This bracket carries the rear left castor of a robot, holds the main switch, and stops the skirt when someone kicks it. Sizes are x aside and y behind the robot's middle, z from the floor.

It bolts to a steel wall with its outer face at x = 96, on M6 nuts at y = 162 and 226, z = 124 and 158. The wall ends at y = 246. The castor's swivel axis is at x = 177, y = 204; its plate bolts up against z = 100 with four M6 holes on a 45 mm square, and the wheel trails by 25 mm. The switch has an M22 neck and faces rearward at x = 135, z = 140, in a panel whose rear face is at y = 246. The skirt's inside is about 254 mm aside, with a rounded rear corner. Loads: 370 N up through the castor, and a 300 N kick. 150 a year.

At 150 a year a laser-cut and bent bracket in 3 mm mild steel needs no tooling, and powder coat keeps off mop water.

It is a channel: a level web takes the castor, and two upright cheeks, 104 mm apart over their outsides, take the bending. With the wheel turned outward the load acts 106 mm from the wall, 370 x 0.106 = 39 Nm. Where the two cheeks meet their wall flanges they are 58 mm high, with a section modulus of 3,360 mm³, so they see about 12 MPa. Flanges folded inward at their roots carry the four M6 screws. The rows are 34 mm apart, so each screw pulls about 580 N.

The cheeks taper and run on past the web as horns to x = 250, a few millimetres inside the skirt, where they catch a kick. The rear horn stops at 236 to stay within the rounded corner. The rear cheek also serves as the switch's panel, with a 22.3 mm hole.

The model, in build123d:

```python
"""Rear left bracket. It carries the main switch."""

from build123d import *

DOWN = (0, 0, -1)
LEFT = (1, 0, 0)
RIGHT = (-1, 0, 0)
REAR = (0, 1, 0)
BOTH = (1, -1)


def pair(half, middle=0):
    return [middle - half, middle + half]


def grid(xs, ys, zs):
    """Every point with these coordinates; each is a number or a list."""
    xs, ys, zs = (v if isinstance(v, (list, tuple)) else [v] for v in (xs, ys, zs))
    return [(x, y, z) for x in xs for y in ys for z in zs]


CLEAR = {3: 3.4, 4: 4.5, 5: 5.5, 6: 6.6, 8: 9}
PANEL_HOLE = 22.3
STEEL = 3
TUNNEL_X = 96
STERN = 246
CASTER_H = 100
CASTER_X, CASTER_Y = 177, {"front": -184, "rear": 204}  # as far out as they can swivel
CASTER_HOLES = 45
OUTRIGGER_Y, OUTRIGGER_END, OUTRIGGER_TOP = {"front": (-226, -142), "rear": (142, STERN)}, 212, 170  # caster brackets
HORN_END, HORN_SHORT, HORN_LOW, HORN_HIGH = 250, 236, 9, 24  # of their cheeks; the short one stands in a rear corner
OUTRIGGER_SCREW, OUTRIGGER_SCREW_Z = 20, [124, 158]  # from the cheeks
SWITCH_X = 135
SWITCH_Z = 140
UNDER = (Align.CENTER, Align.CENTER, Align.MAX)


def seats(points, way):
    """Places at the points, with z along the way."""
    return [Location(Plane(point, z_dir=way)) for point in points]


def carried(places, points):
    """The points of a pattern, at each of the places."""
    return [tuple((place * Pos(point)).position) for place in places for point in points]


def drill(points, way, d, deep):
    """Holes into a face that looks along the way."""
    with Locations(seats(points, way)):
        Cylinder(d / 2, deep, align=UNDER, mode=Mode.SUBTRACT)


def block(xs, ys, zs, mode=Mode.ADD):
    with Locations((sum(xs) / 2, sum(ys) / 2, sum(zs) / 2)):
        Box(*(abs(b - a) for a, b in (xs, ys, zs)), mode=mode)


def outline(points, r=0):
    """A face through the points, its corners rounded."""
    if sum(a[0] * b[1] - a[1] * b[0] for a, b in zip(points, [*points[1:], points[0]])) < 0:
        points = points[::-1]
    with BuildSketch() as sketch:
        Polygon(*points, align=None)
        if r:
            fillet(sketch.vertices(), r)
    return sketch.face()


def bent(points, t):
    """The section of a sheet that lies left of the line through the points, bent to an inside radius of t."""
    line = [Vector(*p) for p in points]
    ways = [(b - a).normalized() for a, b in zip(line, line[1:])]
    lefts = [Vector(-w.Y, w.X) for w in (ways[0], *ways, ways[-1])]
    other = [p + (a + b) * (t / (1 + a.dot(b))) for p, a, b in zip(line, lefts, lefts[1:])]
    with BuildSketch() as sketch:
        Polygon(*[(p.X, p.Y) for p in line + other[::-1]], align=None)
        for near, far, a, b in zip(line[1:], other[1:], ways, ways[1:]):
            for corner, r in zip((far, near) if a.cross(b).Z > 0 else (near, far), (t, 2 * t)):
                fillet(sketch.vertices().sort_by_distance(corner)[0], r)
    return sketch.face()


def outrigger_screws(x, ends=OUTRIGGER_Y):
    return grid(x, [y + s * OUTRIGGER_SCREW for end in ends for y, s in zip(OUTRIGGER_Y[end], BOTH)], OUTRIGGER_SCREW_Z)


def caster_bracket(end):
    """Its cheeks run on as horns, which take a kick on the skirt. The caster's axis lies at y = 0, the wall's outer face at x = 0 and the web's underside at z = 0."""
    (y0, y1), here = (y - CASTER_Y[end] for y in OUTRIGGER_Y[end]), Pos(-TUNNEL_X, -CASTER_Y[end], -CASTER_H)
    long, tip, high, root, leg = OUTRIGGER_END - TUNNEL_X, HORN_END - TUNNEL_X, OUTRIGGER_TOP - CASTER_H, 3 * STEEL, OUTRIGGER_SCREW + 12
    with BuildPart() as bracket:
        extrude(Plane.YZ.offset(root) * bent([(y0, high), (y0, 0), (y1, 0), (y1, high)], STEEL), amount=tip - root, dir=LEFT)
        extrude(Plane.XZ * outline([(30, high), (tip, HORN_HIGH), (tip, high)]), amount=y1 - y0, both=True, mode=Mode.SUBTRACT)
        block((long, tip), (y0, y1), (0, HORN_LOW), Mode.SUBTRACT)
        if end == "rear":
            block((HORN_SHORT - TUNNEL_X, tip), (0, y1), (0, high), Mode.SUBTRACT)
        fillet(bracket.edges().filter_by(Axis.Y).filter_by_position(Axis.X, long + 1, tip + 1), 3)
        for flange in ([(root, y1), (0, y1), (0, y1 - leg)], [(0, y0 + leg), (0, y0), (root, y0)]):
            extrude(Plane.XY.offset(high) * bent(flange, STEEL), amount=high - 12, dir=DOWN)
        drill(carried([here], outrigger_screws(TUNNEL_X, [end])), RIGHT, CLEAR[6], STEEL)
        drill(grid(pair(CASTER_HOLES / 2, CASTER_X - TUNNEL_X), pair(CASTER_HOLES / 2), 0), DOWN, CLEAR[6], STEEL)
    return bracket.part


with BuildPart() as bracket:
    add(caster_bracket("rear"))
    drill([(SWITCH_X - TUNNEL_X, STERN - CASTER_Y["rear"], SWITCH_Z - CASTER_H)], REAR, PANEL_HOLE, STEEL)

result = bracket.part
```
